This lid closes a toy quadcopter's battery pack for good; nobody should be able to open it. The pack's ABS shell has an outline of 45.5 × 24.8 mm, with its nose at X 18, corner radii of 5 mm at the nose and 2 mm at the rear, 1.1 mm walls and side notches 7 mm long and 1 mm deep, centred at X -20.5 and -0.5, and its rim lies at 14.1 mm. Heights are from the aircraft's ground, X forward from its middle, and the aircraft's floor passes over the pack at 15.5 mm. A pouch cell of 8.8 g, 30 × 20 × 7 mm with rounded long edges and centred at X -10.8, is taped to the lid's underside. A circuit board 0.8 mm thick, underside at 11.2 mm, has 1.7 mm holes at (13, ±7.4) over matching holes in the shell's posts; near its front edge a component stands 1.2 mm high within 9 mm of width. The pack gets dropped and squeezed. Yearly number: 100,000.

A permanent joint with no screws points to ultrasonic welding, so the lid is ABS like the shell. A bead 0.3 mm high, narrowing from 0.6 to 0.2 mm, runs round over the middle of the shell's wall. It melts and lets the 1 mm plate sink by its own height, and every clearance allows for that.

Lips inside the wall, with 0.08 mm of play, place the lid before welding. At the nose the lip is cut back by 0.8 mm over 9.4 mm, which leaves 0.5 mm over the tall component after sinking.

Two posts end in pegs that pass through the board into the shell, so the board can't shift. Their shoulders stop 0.15 mm above the board once welded: close enough to keep it down, without pressing on it. The front edge has a small ramp, so that the pack enters under the aircraft's floor without catching.

CAD program (FreeCAD, mm):

```python
"""Battery lid."""

import math
import FreeCAD as App
import Part
from FreeCAD import Vector

WALL = 1.0
PIN_DRAFT = 0.7
BELLY = 15.5
PEG = 1.4
BOARD_T = 0.8
PACK_REAR = -27.5
PACK_FRONT = 18
PACK_W = 24.8
PACK_WALL = 1.1
PACK_TOP = BELLY - 0.1
LID_Z = PACK_TOP - WALL
BEAD_H, BEAD_ROOT, BEAD_TIP = 0.3, 0.6, 0.2  # energy director, drawn as moulded: the weld melts it and sinks the lid by its height
PACK_SEAM = LID_Z - BEAD_H
LID_LIP_H, LID_LIP_W, LID_LIP_PLAY = 0.9, 1.2, 0.08  # lips that locate the lid in the case
LID_RELIEF_W, LID_RELIEF_H = 9.4, 0.8  # the lip is cut back at the nose, so that the sinking lid clears the tall component near the circuit board's front edge
LID_RAMP = (1.4, 0.6)
PACK_NOTCHES, NOTCH_L, NOTCH_DEEP = (-20.5, -0.5), 7, 1
CELL_BOARD_Z = 11.2
CELL_BOARD_PEGS = [(13, 7.4), (13, -7.4)]


def slope(angle):
    return math.tan(math.radians(angle))


def drafted(z, height, angle, inset=0, notch=NOTCH_DEEP):
    """A plan drawn up (or down, for a negative height), its sides leaning in."""
    lean = abs(height) * slope(angle)
    return Part.makeLoft([pack_plan(z, inset, notch), pack_plan(z + height, inset + lean, notch)], True, True)


def post(d, root, tip, angle=PIN_DRAFT):
    """A boss, peg or cored hole with draft, from the height of its root to that of its tip, where it is d across."""
    length = abs(tip - root)
    return Part.makeCone(d / 2 + length * slope(angle), d / 2, length, Vector(0, 0, root), Vector(0, 0, tip - root))


def peg(root, tip):
    """A locating peg with a lead-in; its hole has 0.3 of play."""
    pin = post(PEG, root, tip)
    end = min(pin.Edges, key=lambda e: abs(e.CenterOfMass.z - tip))
    return pin.makeChamfer(0.3, [end])


def ramp(x, z, length, height):
    """The wedge that a lead-in takes off an edge which runs along Y at x, z; length and height point into the piece."""
    points = [
        Vector(x + 2 * length, -PACK_W, z - height),
        Vector(x - length, -PACK_W, z + 2 * height),
        Vector(x - length, -PACK_W, z - height),
    ]
    wedge = Part.Face(Part.makePolygon(points + points[:1]))
    return wedge.extrude(Vector(0, 2 * PACK_W, 0))


def corner(x, y, z, r, start):
    """A quarter circle about x, y, counterclockwise from the start angle."""
    angles = [math.radians(start + a) for a in (0, 45, 90)]
    return Part.Arc(*[Vector(x + r * math.cos(a), y + r * math.sin(a), z) for a in angles]).toShape()


def pack_plan(z, inset=0, notch=NOTCH_DEEP):
    """The outline of the pack at height z."""
    rear, front, y = PACK_REAR + inset, PACK_FRONT - inset, PACK_W / 2 - inset
    r_rear, r_front = max(2 - inset, 0.5), 5 - inset
    side = [(rear + r_rear, y)]
    for x in PACK_NOTCHES if notch else ():
        start, end = x - NOTCH_L / 2 - inset, x + NOTCH_L / 2 + inset
        side += [(start, y), (start, y - notch), (end, y - notch), (end, y)]
    side.append((front - r_front, y))
    right = Part.makePolygon([Vector(px, -py, z) for px, py in side])
    left = Part.makePolygon([Vector(px, py, z) for px, py in reversed(side)])
    edges = right.Edges
    edges.append(corner(front - r_front, -y + r_front, z, r_front, -90))
    edges.append(Part.makeLine(Vector(front, -y + r_front, z), Vector(front, y - r_front, z)))
    edges.append(corner(front - r_front, y - r_front, z, r_front, 0))
    edges += left.Edges
    edges.append(corner(rear + r_rear, y - r_rear, z, r_rear, 90))
    edges.append(Part.makeLine(Vector(rear, y - r_rear, z), Vector(rear, -y + r_rear, z)))
    edges.append(corner(rear + r_rear, -y + r_rear, z, r_rear, 180))
    return Part.Wire(edges)


middle, inset = PACK_WALL / 2, PACK_WALL + LID_LIP_PLAY
outer, inner = [
    Part.makeLoft([pack_plan(LID_Z, middle + s * BEAD_ROOT / 2), pack_plan(PACK_SEAM, middle + s * BEAD_TIP / 2)], True, True)
    for s in (-1, 1)
]
bead = outer.cut(inner)

# round the nose, and between the notches
lips = drafted(LID_Z, -BEAD_H - LID_LIP_H, 2, inset, notch=0)
lips = lips.cut(Part.Face(pack_plan(LID_Z, inset + LID_LIP_W, notch=0)).extrude(Vector(0, 0, -2)))
rear, front = [x + NOTCH_L / 2 + inset + 0.1 for x in PACK_NOTCHES]
for start, end in ((PACK_REAR, rear), (front - NOTCH_L - 2 * inset - 0.2, front)):
    lips = lips.cut(Part.makeBox(end - start, PACK_W, 4, Vector(start, -PACK_W / 2, LID_Z - 2)))
lips = lips.cut(Part.makeBox(
    4 * LID_LIP_W, LID_RELIEF_W, LID_RELIEF_H,
    Vector(PACK_FRONT - inset - 2 * LID_LIP_W, -LID_RELIEF_W / 2, PACK_SEAM - LID_LIP_H),
))

lid = drafted(LID_Z, WALL, 3)
lid = lid.cut(ramp(PACK_FRONT, PACK_TOP, -LID_RAMP[0], -LID_RAMP[1]))
lid = lid.fuse(bead)
lid = lid.fuse(lips)
shoulder = CELL_BOARD_Z + BOARD_T + BEAD_H + 0.15  # still clear of the board when the lid has sunk
for x, y in CELL_BOARD_PEGS:
    lid = lid.fuse(post(2.4, LID_Z, shoulder).translated(Vector(x, y, 0)))
    lid = lid.fuse(peg(shoulder, CELL_BOARD_Z - 1.6).translated(Vector(x, y, 0)))

result = lid
Part.show(result)
```
